Two thin curved plates of a drone's roll gimbal must stay parallel with their inner faces 28 mm apart, and this part ties them together at two points. Seen along the roll axis, each point lies at 116 mm radius, 58 degrees from the top, where both plates are 2 mm thick and have 3.4 mm holes for M3 screws. A fixed 6 mm axle passes between the plates at the same radius and comes as near as 52 degrees from the top at the end of the roll. Its 10 mm rollers run in both plates and reach 1.15 mm in past their inner faces. A 1.6 mm sensor lead runs along the rear plate at 124 mm radius. A hard landing puts less than 100 N across the joint. We use 200 a year.

What matters here is the length and square ends, because they keep the two plates parallel, so I turn it from 6061-T6 bar and face it to 28 mm.

At 6 mm diameter it keeps 1.5 mm of metal around an M3 thread. Six degrees at 116 mm radius is 12.1 mm between centres, so the passing axle clears it by about 6 mm, the axle's rollers by about 4 mm, and the sensor lead by about 4 mm. A thicker spacer would only add weight to the moving frame. Each end is tapped 8 mm deep: an M3 × 8 screw through a 2 mm plate reaches 6 mm in, two diameters of thread, and 12 mm of solid bar is left in the middle. Both rims have a 0.3 mm chamfer so that no burr holds a plate off its face.

The model, in CadQuery:

```python
"""Arc spacer."""

import cadquery as cq

POST_EDGE = 0.3
ARC_GAP = 28
SPACER_D = 6
SPACER_TAP = 8
d = SPACER_D
length = ARC_GAP
depth = SPACER_TAP

result = (
    cq.Workplane("XY")
    .circle(d / 2)
    .extrude(length)
    .faces("<Z or >Z")
    .edges()
    .chamfer(POST_EDGE)
    .faces(">Z")
    .workplane()
    .hole(3, depth)
    .faces("<Z")
    .workplane()
    .hole(3, depth)
)
```
